A cap is wanted for the rear opening of a robot's elbow housing. The opening is 76 mm wide and 78 high with 14 mm corners, in a flat machined face 94 mm wide. Take the opening's centre as datum; the face ends 47.8 mm below it.

A motor's round tail, 34 mm across, sticks out 12 mm past the face, centred 14.6 mm below the datum, and can shift 1.5 mm up or down when its belt is set. Two stop buffers stand on the same face, their lower edges 49 mm above the datum. When the elbow folds back, 18 mm of height is free over the face.

A 1 mm foam gasket in a 0.7 mm recess has to be squeezed flat all round. Nothing loads the cap but knocks, coolant and glue. Fitters take it off to reach the cable clamp inside. 300 a year.

The motor's tail shapes this cap. It stands 12 mm out, so I make the dome 16 mm high with a 2.5 mm wall: 13.5 mm inside and 1.5 clear.

The sides lean only 12°. At the tail's height the inner wall is then about 34.8 mm from the centre. The tail's edge lies at 14.6 + 17 = 31.6 mm, or 33.1 with the belt shift. A 35° side would come in to about 30 mm and cut into the motor.

ABS, injection moulded, gives this thin dome and its flange in one piece. The outline is 90 × 92 mm, which stays inside the face and 3 mm below the buffers.

Four M3 screws go in the corners, where the land beside the rounded opening is widest. A 13 mm post under each keeps the flange pressing on the gasket. The posts have 1° of draft and widen toward the dome, from 13 mm at the underside to 13.2 mm where they run into its wall, 7 mm up. Tapered the other way, they would be widest at the open underside and undercut the mould's core by about 0.1 mm.

The model, in CadQuery:

```python
"""Elbow cap."""

import math
import cadquery as cq

DRAFT = 1  # degrees, along z, on the flange's edge and the posts
CLEARANCE = {3: 3.4, 4: 4.5, 5: 5.5, 6: 6.6, 8: 9, 10: 10.3}
RIM_BOSS = 14
COVER_SCREW = 3
COVER_SCREW_IN = 3.5
COVER_ROUND = 4
COVER_POST, COVER_SEAT = RIM_BOSS - 1, 6  # under each screw; the flat for its head, in the blend at the dome's foot
CAP = (90, 92)
CAP_CORNER = 16
CAP_HIGH = 16
CAP_LEDGE = 6.6
CAP_SLOPE = 12
CAP_WALL = 2.5
SLOPE = math.tan(math.radians(DRAFT))


def corners(w, h, x=0, y=0):
    return [(x + i * w / 2, y + j * h / 2) for i, j in ((1, 1), (-1, 1), (-1, -1), (1, -1))]


def cap_outline(inset=0):
    return (
        cq.Sketch()
        .rect(CAP[0] - 2 * inset, CAP[1] - 2 * inset)
        .vertices()
        .fillet(CAP_CORNER - inset)
    )


def cap_screws():
    """In the corners, where the land is widest."""
    short = 2 * CAP_CORNER - (CAP_CORNER - COVER_SCREW_IN) * math.sqrt(2)
    return corners(CAP[0] - short, CAP[1] - short)


def dome(shape, wall, high, ledge, slope, inside):
    """The raised part of a moulded cover, or the room under it."""
    lean = math.tan(math.radians(slope))
    inset = ledge - wall * lean + inside * wall / math.cos(math.radians(slope))
    return (
        cq.Workplane("XY")
        .placeSketch(shape(inset))
        .extrude(high - inside * wall, taper=slope)
        .faces(">Z")
        .edges()
        .fillet(COVER_ROUND - inside * wall)
    )


def cover_room(shape, wall, high, ledge, slope, screws):
    """Under the dome; a post at each screw carries the flange on over the gasket."""
    # widens toward the dome, so that the core draws out
    post = cq.Solid.makeCone(COVER_POST / 2, COVER_POST / 2 + high * SLOPE, high)
    posts = cq.Workplane("XY").pushPoints(screws).eachpoint(lambda loc: post.moved(loc))
    return dome(shape, wall, high, ledge, slope, True).cut(posts)


def cover_solid(shape, wall, high, ledge, slope):
    cover = (
        cq.Workplane("XY")
        .placeSketch(shape(0))
        .extrude(wall, taper=DRAFT)
        .union(dome(shape, wall, high, ledge, slope, False))
    )
    land = cover.faces("|Z").faces("<Z[1]").val()
    return cover.newObject(land.innerWires()[0].Edges()).fillet(wall / 2)


def moulded_cover(shape, wall, high, ledge, slope, screws):
    return (
        cover_solid(shape, wall, high, ledge, slope)
        .cut(cover_room(shape, wall, high, ledge, slope, screws))
        .copyWorkplane(cq.Workplane("XY", origin=(0, 0, wall)))
        .pushPoints(screws)
        .circle(CLEARANCE[COVER_SCREW] / 2)
        .cutBlind(-wall)
        .pushPoints(screws)
        .circle(COVER_SEAT / 2)
        .cutBlind(wall)
    )


result = moulded_cover(cap_outline, CAP_WALL, CAP_HIGH, CAP_LEDGE, CAP_SLOPE, cap_screws())
```
